The winding arbor of a clockwork movement runs through the spring barrel and out to the key. Places are measured from the inner face of the right plate, positive toward the left plate.

- Right plate: 1.9 mm thick, 7 mm hole. Left plate: inner face at 28, 1.9 mm thick, 5 mm hole.
- The barrel turns on the arbor in 8 mm bores at 1 to 2.6 and 19.5 to 21.5.
- The mainspring's inner coil is formed to 10 mm. Its hook has a 2.5 mm shank, 8 mm long, at 11.05.
- Ratchet wheel: 3.04 mm thick, with a 4.7 mm square hole, from −2 outward. A 1.5 × 8 mm pin keeps it on.
- Clock key No. 9 (4.5 mm square) covers 9 mm; the clothes begin at −18.7.
- Key torque: 3 N m either way. End shake: 0.3 mm.

Quantity: 60 a year.

The key's square is the critical section: 3000 / (0.208 × 4.5³) = 158 MPa in torsion. The ratchet's pin hole crosses it, and can raise the stress locally about fourfold, to 630 MPa. I therefore turn the arbor from C45, mill the square, then harden the arbor and temper it to about 40 HRC. It then yields near 1000 MPa; left untempered, it could snap at the pin hole.

The square runs from −18 to −2. The key reaches −9 and the pin hole sits at −5.84, so that key and pin stay 2.4 mm apart. The ratchet rests against the shoulder where the square ends.

Journals are 0.05 mm under their holes: 6.95 and 4.95 mm in the plates, 7.95 mm in the barrel. The shoulders at 0.15 and 27.85 give the end shake.

The core is 10 mm across and runs from 2.7 to 19.4, 0.1 mm short of barrel lid and floor. A 2.5 mm hole is reamed right across it for the hook.

CAD program (FreeCAD, mm):

```python
"""Barrel arbor."""

import FreeCAD as App
import Part
from FreeCAD import Vector

SHEET = 1.9
SHAKE = 0.15
PLAY = 0.05
PLATE_GAP, INSIDE = 28, -39  # INSIDE: the inner face of the right plate, from which the arbors are measured
RIGHT_FACE = INSIDE - SHEET
BARREL_FROM = 1
BARREL_TO = 21.5
BARREL_FLOOR = 2
BARREL_LID_T = 1.6
CORE_D, CORE_JOURNAL, WIND_PIVOT, BACK_PIVOT, SQUARE, SQUARE_END = 10, 8, 7, 5, 4.5, -18
HOOKS = {"arbor": (2.5, 8, 3, 4.2), "barrel": (2, 2.2, 2.4, 3.2)}
HOOK_AT = (BARREL_FROM + BARREL_LID_T + BARREL_TO - BARREL_FLOOR) / 2
RATCHET_T = 3.04
RATCHET_PIN = 1.5
RATCHET_X = RIGHT_FACE - 0.1 - RATCHET_T
END = PLATE_GAP - SHAKE


def turning(rows):
    """The half section of a turned piece, from its rows of height and diameter."""
    points = [Vector(d / 2, 0, z) for z, d in rows]
    points = [Vector(0, 0, rows[0][0]), *points, Vector(0, 0, rows[-1][0])]
    return Part.Face(Part.makePolygon([*points, points[0]]))


def stepped(steps, lead=0.2):
    """The half section of a shaft from its steps (from, to, diameter), with a chamfer at each end."""
    rows = [p for a, b, d in steps for p in ((a, d), (b, d))]
    (z0, d0), (z1, d1) = rows[0], rows[-1]
    return turning([(z0, d0 - 2 * lead), (z0 + lead, d0), *rows[1:-1], (z1 - lead, d1), (z1, d1 - 2 * lead)])


CORE = (BARREL_FROM + BARREL_LID_T + 0.1, BARREL_TO - BARREL_FLOOR - 0.1)
SQUARE_FROM, CROSS_PIN_AT = -SHEET - 0.1, RATCHET_X - INSIDE - RATCHET_PIN / 2 - 0.05
BARREL_ARBOR = [(SQUARE_END, SQUARE_FROM, 6), (SQUARE_FROM, SHAKE, WIND_PIVOT - PLAY), (SHAKE, CORE[0], CORE_JOURNAL - PLAY), (*CORE, CORE_D), (CORE[1], END, CORE_JOURNAL - PLAY),
                (END, PLATE_GAP + SHEET + 0.3, BACK_PIVOT - PLAY)]

arbor = stepped(BARREL_ARBOR, 0.3).revolve(Vector(0, 0, 0), Vector(0, 0, 1), 360)

# winding square, 4.5 across flats: clock key No. 9
length = SQUARE_FROM - SQUARE_END
around = Part.makeBox(10, 10, length, Vector(-5, -5, SQUARE_END))
square = Part.makeBox(SQUARE, SQUARE, length, Vector(-SQUARE / 2, -SQUARE / 2, SQUARE_END))
arbor = arbor.cut(around.cut(square)).removeSplitter()

hook_hole = Part.makeCylinder(HOOKS["arbor"][0] / 2, 2 * CORE_D, Vector(0, -CORE_D, HOOK_AT), Vector(0, 1, 0))
pin_hole = Part.makeCylinder(RATCHET_PIN / 2, 10, Vector(0, -5, CROSS_PIN_AT), Vector(0, 1, 0))
arbor = arbor.cut(hook_hole).cut(pin_hole)

result = arbor
Part.show(result)
```
